Two preset stops on a pipette's toe are each locked by a toothed shoe, which a spring pulls up into a rack. A fingertip presses this button to push the shoe out of mesh, often without looking.

Heights are in mm from the shoe's top face, with the stop locked:
- Shoe: meets the button at 0 and must move down 0.9. A 1.8 mm tapping screw comes up through it on the axis, to 4.1.
- Stop base: its surface lies at 2.3 along the fore-and-aft middle line, and curves down to 1.7 at 6.7 to either side. A guide block of 11.1 × 7.2, with corners of 2.2, rises to 3.9. On the axis is a 4.1 hole.
- Spring: 5 outside and 4.1 inside, round the axis from 1.6 to 5.4. It gives 3.9 N, and 5.1 N when pressed.
- Slider: its end comes within 5.8 of the axis, fore or aft, and must not touch the button.

The stop is wiped with 70% ethanol. We need 8,000 buttons a year.

One moulding can be both the finger's cap and the rod that moves the shoe. Acetal slides dry on the base and holds a tapping screw, and a straight pull forms the whole shape.

The stem has to pass a 4.1 mm hole and a spring of the same inner diameter. I make it 3.7 mm at its end and 3.85 mm at the cap. Round the pilot hole, about 1.4 mm wide, that leaves a wall of 1.1 mm. The stem ends at the shoe's top face, so the screw clamps the two together.

The cap's hollow, 11.5 × 7.6 mm, fits over the guide block with 0.2 mm a side, which keeps the button from turning. Its rim stands at least 1.1 mm above the base: 0.9 mm for the stroke and 0.2 mm to spare.

With walls of 1 mm the cap is 13.5 × 9.6 mm, so it stays 1 mm clear of the slider. Its top edge is rounded by 1.5 mm for the fingertip.

CAD program (CadQuery, mm):

```python
"""Stop button. Z points up, and the shoe's top face lies at z = 65."""

import cadquery as cq

SMALL_PILOT = 1.4
BUTTON_W, BUTTON_L, BUTTON_Z, BUTTON_H, BUTTON_T = 13.5, 9.6, 68.4, 3, 1
RACK_Z = 63.9
TOOTH_H = 0.7
SHOE_KEY = 1.8


def turned(*profile):
    """A round solid about Z from corners (diameter, z)."""
    return cq.Workplane("XZ").polyline([(d / 2, z) for d, z in profile]).close().revolve(360, (0, 0), (0, 1))


top, stem_end = BUTTON_Z + BUTTON_H, RACK_Z - TOOTH_H + SHOE_KEY
outline = cq.Sketch().rect(BUTTON_W, BUTTON_L).vertices().fillet(3.3).reset()
hollow = cq.Sketch().rect(BUTTON_W - 2 * BUTTON_T, BUTTON_L - 2 * BUTTON_T).vertices().fillet(2.4).reset()

button = (
    cq.Workplane("XY", origin=(0, 0, BUTTON_Z))
    .placeSketch(outline)
    .extrude(BUTTON_H, taper=2)
    .faces(">Z")
    .edges()
    .fillet(1.5)
)
button = button.cut(
    cq.Workplane("XY", origin=(0, 0, BUTTON_Z)).placeSketch(hollow).extrude(BUTTON_H - BUTTON_T, taper=2)
)
button = button.union(
    turned((SMALL_PILOT + 0.05, stem_end), (3.7, stem_end), (3.85, top - BUTTON_T), (SMALL_PILOT - 0.05, top - BUTTON_T))
)

result = button
```
